A small motor slides into the open neck of a plastic gearbox, and this part keeps it there. It must go on and come off without tools.

Positions run along the motor's axis from the gearbox's output axis, positive away from the motor:
- Two hooks, one on each flat of the neck, 8.7 mm from the motor's axis. Each is 4 mm wide and 1.5 mm high, with its catching face at -30.5 and a ramp down to -33.7. The neck ends at -37.
- The motor's back is at -51. It is 20 x 15 mm there, with 3.2 mm rounded edges and a central boss 10 mm across and 2 mm long.
- Solder tabs on one flat side, 7.7 mm and more from the middle at -46.5, must stay free.
- Mounting brackets stand on the neck side from -26.5 onward.
- The motor weighs 18 g and must stay seated in a 50 g shock, about 9 N.
- 80,000 a year.

Something elastic takes up the tolerances and keeps pressing, so I mould a U of TPU that passes round the motor's back and catches on both hooks.

It is made 0.35 mm short at the hooks and again at the back, so each half of the U stretches by 0.7 mm. Its arm is 20.5 mm long, with a section of 10.5 x 0.8 = 8.4 mm². Half of the flat back adds 4.3 mm with only some 3 mm² beside the boss, and friction at the motor's edges can't be relied on to spare it. With a stiffness of about 20 MPa, each arm pulls with 0.7 x 20 / (20.5 / 8.4 + 4.3 / 3) = 3.6 N. Together that is some 7 N, about 2 N short of the 9 N asked, so a TPU this soft won't do. The strap must be moulded in a grade of about 60 MPa, which pulls with some 22 N and keeps 11 N even if half is lost. TPU relaxes with time, so the pull after some months is to be tested.

The 10.5 mm width leaves 2.4 mm to each solder tab. The window for each hook would weaken a thin arm, so a frame 12.5 mm wide and 1.3 mm thick surrounds it. It ends at -28.3, short of the brackets.

At the back, a 10.2 mm hole fits over the boss and centres the strap. It would cut almost through the band, so the band widens there to 13.6 mm and keeps 1.7 mm on each side.

The model, in FreeCAD:

```python
"""Strap. In the gearbox's frame: a U over the motor's cap, with a window for each hook."""

import math

import FreeCAD as App
import Part
from FreeCAD import Vector

NECK_END = -37
NECK_FLAT = 8.7
HOOK_X = -30.5
HOOK_W = 4
RUN = 0.2
MOTOR_X = -26
MOTOR_FLAT = 7.5
CAN_L = 19
CAP_L = 6
CAP_ROUND = 3.2
REAR_BOSS = 10
STRAP_T, STRAP_W, STRAP_BAR, STRAP_YOKE, STRAP_WINDOW = 0.8, 10.5, 2.2, 13.6, 4.6
EYE_W, EYE_T = 12.5, 1.3  # the thick frame round each window
STRAP_PULL = 0.35  # the strap is this much short at the hooks and at the cap, to press the motor home
STRAP_REAR = MOTOR_X - CAN_L - CAP_L + STRAP_PULL

tip, rear = HOOK_X + STRAP_BAR, STRAP_REAR
side = MOTOR_FLAT - CAP_ROUND


def block(grow):
    """The space inside the U, grown by the given thickness at the rear and the flats."""
    corner = CAP_ROUND + grow
    mid = corner * math.sqrt(0.5)
    x = rear + CAP_ROUND

    def point(px, pz):
        return Vector(px, -STRAP_W / 2, pz)

    top = [
        (x, MOTOR_FLAT + grow),
        (x + 1, MOTOR_FLAT + grow),
        (NECK_END - 1, NECK_FLAT + grow),
        (tip, NECK_FLAT + grow),
    ]
    points = [point(px, pz) for px, pz in top]
    points += [point(px, -pz) for px, pz in reversed(top)]
    edges = Part.makePolygon(points).Edges
    edges += [
        Part.Arc(points[-1], point(x - mid, -side - mid), point(rear - grow, -side)).toShape(),
        Part.LineSegment(point(rear - grow, -side), point(rear - grow, side)).toShape(),
        Part.Arc(point(rear - grow, side), point(x - mid, side + mid), points[0]).toShape(),
    ]
    return Part.Face(Part.Wire(edges)).extrude(Vector(0, STRAP_W, 0))


strap = block(STRAP_T).cut(block(0))

eyes = [
    Part.makeBox(tip - NECK_END, EYE_W, EYE_T, Vector(NECK_END, -EYE_W / 2, z))
    for z in (NECK_FLAT, -NECK_FLAT - EYE_T)
]

# the yoke: a disc with its top and bottom cut flat
r = STRAP_YOKE / 2
y = math.sqrt(r**2 - side**2)
a, b = Vector(rear, y, -side), Vector(rear, y, side)
c, d = Vector(rear, -y, side), Vector(rear, -y, -side)
yoke = Part.Face(Part.Wire([
    Part.Arc(a, Vector(rear, r, 0), b).toShape(),
    Part.LineSegment(b, c).toShape(),
    Part.Arc(c, Vector(rear, -r, 0), d).toShape(),
    Part.LineSegment(d, a).toShape(),
])).extrude(Vector(-STRAP_T, 0, 0))

strap = strap.multiFuse(eyes + [yoke]).removeSplitter()

boss = Part.makeCylinder((REAR_BOSS + RUN) / 2, STRAP_T + 2, Vector(rear - STRAP_T - 1, 0, 0), Vector(1, 0, 0))
strap = strap.cut(boss)

window_w = HOOK_W + 2 * RUN
window = Part.makeBox(
    STRAP_WINDOW, window_w, 4 * NECK_FLAT,
    Vector(HOOK_X - STRAP_PULL - STRAP_WINDOW, -window_w / 2, -2 * NECK_FLAT),
)
strap = strap.cut(window).removeSplitter()

result = strap
Part.show(result)
```
